Five identical distance pieces go into each cooking station, 1,500 a year. Measure from the steel face on which each one stands; the part it holds lies 25.8 mm away.

One stands on an 8 mm plate and stops a gear reducer from turning. The reducer's 5 mm thick arm has a Ø9 hole there, 125 mm from the drive's axis. Peak torque is 90 N·m, so the stay sees 720 N sideways, in either direction. The other four stand on a wall and hold a 2 mm control plate of about 18 kg, also through Ø9 holes.

The held parts must come off with a hex key from the far end. Closed, warm space with some steam.

The reducer's stay sets the size for all five. 720 N acts at the middle of the 5 mm arm, 28.3 mm from the root. With a Ø19 bar the bending stress there is 720 × 28.3 / 673 = 30 MPa, low enough for a load that reverses at every start. The same diameter gives a broad face round the 9 mm hole, so the arm is clamped flat.

The stay is turned from 304 bar to 25.8 mm. The far end has an M8 thread 15 mm deep. The drilled hole stops 7 mm short of the foot, which leaves the most stressed section solid. The foot has a 1 mm chamfer for the weld.

Using one size for the control plate as well costs a little steel, but saves a second part number.

The part in CadQuery (millimetres):

```python
"""Short stay."""

import cadquery as cq

X_RIGHT = 700
SKIN = 1.2
PLATE_T = 8
X_BAY = X_RIGHT + SKIN
X_PLATE = X_BAY + PLATE_T
LIFT = dict(x=740)
ARM_T = 5
STAY_D = 19
PITCH = {3: 0.5, 4: 0.7, 5: 0.8, 6: 1, 8: 1.25, 10: 1.5}
BLIND = 15


def tapped(body, d, depth):
    """Blind thread from the top face, depth down, over three pitches of drilled hole."""
    body = body.faces(">Z").workplane(origin=(0, 0, 0)).hole(d, depth)
    return body.faces(">Z").workplane(origin=(0, 0, 0)).hole(d - PITCH[d], depth + 3 * PITCH[d])


length = LIFT["x"] - ARM_T - X_PLATE

stay = (
    cq.Workplane("XY")
    .circle(STAY_D / 2)
    .extrude(length)
    .faces("<Z").edges().chamfer(1)
    .faces(">Z").edges().chamfer(0.5)
)
stay = tapped(stay, 8, BLIND)

result = stay
```
